- What it does: clamps the large end of a rubber boot onto the steel housing of a car's ball joint.
- Datum: the boot's large end face.
- Seat for the ring: 30.4 mm across, from 0.8 to 3.6 mm from the datum, between a 32.6 mm lip and the boot's bulge.
- Rubber under it: 2.2 mm thick as moulded, with a 26 mm bore stretched onto a 26.6 mm steel groove.
- Wanted: 10 to 30 percent squeeze all round, kept up as the rubber ages.
- It is fitted with the boot already in place, and is never serviced.
- Water and road salt, -30 to 70 C.
- Needed: 200,000 a year.

Rubber takes a set with age, so the clamp has to follow it or start with squeeze to spare. A sprung wire coil would follow it, but is too weak here. The 2.8 mm seat has room for 1.85 turns of 0.9 mm wire. Even coiled down to 24 mm inside, this is bent to about 1,500 MPa in place, near its limit, and carries a moment of 107 N mm. Pressing evenly, each turn then gives 107 / (2 x 15.5²) = 0.22 N per mm. Over 1.85 turns and the 2.8 mm seat that is 0.15 MPa, which squeezes boot rubber with a modulus of about 3 MPa by only 5 percent, half of the least wanted. So the clamp is a band of fixed size, which starts with squeeze to spare.

It is a stainless steel ear clamp, its band 2.5 mm wide and 0.5 mm thick, which leaves 0.15 mm each side in the 2.8 mm seat. A clamp this narrow is made to order. It is laid open round the boot already in place and hooked together, and its ear is then pinched shut. A tongue on the band's inner end runs in a slot of the outer one, so that the lap has no step and the band presses all round. The ear stands 2 mm out, inside the boot's 39 mm bulge. It can catch some grit, and the bulge can rub on it as the joint tilts, so the clamp's edges are smoothed.

In place the band is drawn 30.1 mm inside, 0.15 mm into the rubber. With the 0.3 mm of stretch fit, that gives a squeeze of 0.45 / 2.2 = 20 percent. The rubber then presses back with 0.2 x 3 = 0.6 MPa, which pulls on the band with 0.6 x 2.5 x 15.05 = 23 N. Over the ear's 2 mm height that is at most 46 N mm, or about 440 MPa, which stainless steel hardened by the pinching bears. It needs no plating against salt.

The band does not follow the rubber. Once half of the 0.45 mm has become set, 0.225 / 1.975 = 11 percent is left, so the boot needs a rubber that sets by no more than half over its life. The model below shows the clamp closed, as one piece without its hooks, tongue and slot.

The part in CadQuery (millimetres):

```python
"""Large boot ring, an ear clamp, drawn closed on the boot.

It is one piece here, without its hooks, tongue and slot. The origin is on the
ring's axis, 1.3 mm from the boot's large end face; z points toward the boot's bulge.
"""

import cadquery as cq

CUFF_D = 30.4
RING_BITE = 0.15  # depth to which the ring is drawn into the rubber
BAND_W, BAND_T = 2.5, 0.5
BAND_Z = -0.35  # centres the band in the boot's seat
EAR_W, EAR_H = 1.5, 2  # pinched shut; the height is over the band
radius = CUFF_D / 2 - RING_BITE  # inside the band

band = (
    cq.Workplane("XY", origin=(0, 0, BAND_Z))
    .circle(radius + BAND_T)
    .circle(radius)
    .extrude(BAND_W)
)

# the ear is a flattened loop, whose foot sinks halfway into the band
ear_length = EAR_H + BAND_T / 2
ear_x = radius + BAND_T + EAR_H - ear_length / 2
ear = (
    cq.Workplane("XY", origin=(ear_x, 0, BAND_Z))
    .slot2D(ear_length, EAR_W)
    .slot2D(ear_length - 2 * BAND_T, EAR_W - 2 * BAND_T)
    .extrude(BAND_W)
)
ring = band.union(ear)

result = ring
```
